- Job: hold 96 disposable 0.2 ml tubes at one even temperature, heated from below by a dry block heater.
- Datum: centre of the underside, which rests on the heater's flat plate.
- Heater: fixed block outline 95 x 76 x 51 mm high; bay 96 x 77 mm.
- Tubes: 21 mm long, rim 7.0 mm; the last 11 mm is a 17 degree included cone, 6.0 mm across at its top. Leave at least 7 mm showing.
- Strips of eight lie across the width at 9 mm pitch, outer tubes 31.5 mm either side of centre. Spacing along the length is open.
- Loads: about 1 N of push per tube; 165 W through the underside.
- Mass: 1.1 kg at most.
- Exposure: 150 °C, spills, 70% ethanol, autoclaving.
- Supply: 500 a year from a machine shop with standard cutters only.

Twelve columns of eight must share 95 mm of length, so the columns stand 7.8 mm apart. That leaves 0.4 mm of land between the 7.4 mm openings, and the same between the end wells and the edge chamfer.

Aluminium 6061-T6 gives a solid block of 0.93 kg; copper would weigh 3.1 kg. The 35.5 mm of metal below the wells spreads the heat.

Each well has a 17 degree seat to touch the tube all round. Its 6.4 mm mouth stops the tip 12.8 mm down, leaving 8.2 mm of tube showing. The floor lies at 15.5 mm, clear of the tip, so the wall bears.

The block is milled from sawn bar. Standard ball mills cut the cones, and the 2.5 mm one leaves a round floor without corners. Lead-ins and outside edges are broken by 0.5 mm for the clear anodising, which protects the metal from spills.

CAD program (CadQuery, mm):

```python
"""Block. Solid block with chamfered edges; its flat underside takes the heater's heat."""

from math import radians, tan
import cadquery as cq

LENGTH = 95
WIDTH = 76
HEIGHT = 51
EDGE_CHAMFER = 0.5
COLUMNS = 12
ROWS = 8
ROW_PITCH = 9  # standard pitch 9: each column takes a strip of eight tubes
COLUMN_PITCH = 7.8  # no standard pitch: clears tube rims of 7, but takes no undivided 96-well plate
MOUTH_D = 6.4
LEAD_IN = 0.5
WELL_DEPTH = 15.5
SEAT_ANGLE = 17  # included, as on the tube's cone
FLOOR_R = 1.25  # a full radius, with no corner to hold spills
SEAT_SLOPE = tan(radians(SEAT_ANGLE / 2))
SEAT_DEPTH = LEAD_IN + (MOUTH_D / 2 - FLOOR_R) / SEAT_SLOPE


def well():
    """The room of one well, below its mouth: lead-in, conical seat and round floor."""
    return (
        cq.Workplane("XZ")
        .moveTo(0, -WELL_DEPTH)
        .lineTo(0, 0)
        .lineTo(MOUTH_D / 2 + LEAD_IN, 0)
        .lineTo(MOUTH_D / 2, -LEAD_IN)
        .lineTo(FLOOR_R, -SEAT_DEPTH)
        .lineTo(FLOOR_R, FLOOR_R - WELL_DEPTH)
        .tangentArcPoint((0, -WELL_DEPTH), relative=False)
        .close()
        .revolve(360, (0, 0), (0, 1))
    )


room = well().val()
wells = (
    cq.Workplane("XY", origin=(0, 0, HEIGHT))
    .rarray(COLUMN_PITCH, ROW_PITCH, COLUMNS, ROWS)
    .eachpoint(lambda loc: room.moved(loc))
)

block = (
    cq.Workplane("XY")
    .rect(LENGTH, WIDTH)
    .extrude(HEIGHT)
    .edges()
    .chamfer(EDGE_CHAMFER)
    .cut(wells)
)

result = block
```
